- Guides the sliding shoe of a disc brake and takes the braking force from it.
- Datum: the brake cylinder's seat on a steel angle bracket. The bracket's leg is 7.5 mm thick there and may be opened for this part.
- Four M6 screws pass the leg on a 60 mm square about the same axis.
- Shoe: 47.85 mm across and 22.5 long. With the brake set it lies from 11 to 33.5 mm below the datum; released, it is 3 mm higher.
- The friction pad under it is 45 mm across. The disc is 41.5 mm below the datum.
- The forearm's end face is 48 mm to one side of the axis.
- Side force: 600 N at the disc, either way.
- Stone dust falls on it. 50 a year.

A 7.5 mm leg is too short to hold a shoe that is pushed sideways well below it, so the bore needs a sleeve. This one is 28 long, from 1 mm under the seat to 29. It holds 18 mm of the set shoe and still stops 12.5 mm above the disc, clear of the pad.

The push acts below the sleeve, so the shoe tips: about 1.0 kN bears at the lower end and 0.4 kN at the shoe's top. A wall of 3.5 mm carries that easily. The outside is then 55 mm, well inside the screws and the forearm's face.

The sleeve is turned from S235 tube and welded into the leg. Welding would pull a finished bore out of round, so the 48 mm is bored afterwards; it leaves the shoe 0.15 of play. Starting 1 mm under the seat, the sleeve can't hold the cylinder off its face.

The part in OpenSCAD (millimetres):

```openscad
// Shoe guide. z = 0 is its lower end, 29 mm under the brake cylinder's seat, and z points up to the seat.

$fn = 180;

EDGE = 0.5;  // lead-in on turned edges
SHOE_HOLE = 48;
GUIDE_D = 55;
GUIDE_L = 28;

module half_section() {
    r_out = GUIDE_D / 2;
    r_in = SHOE_HOLE / 2;
    polygon([
        [r_out - EDGE, 0],
        [r_out, EDGE],
        [r_out, GUIDE_L - EDGE],
        [r_out - EDGE, GUIDE_L],
        [r_in + EDGE, GUIDE_L],
        [r_in, GUIDE_L - EDGE],
        [r_in, EDGE],
        [r_in + EDGE, 0]
    ]);
}

rotate_extrude() half_section();
```
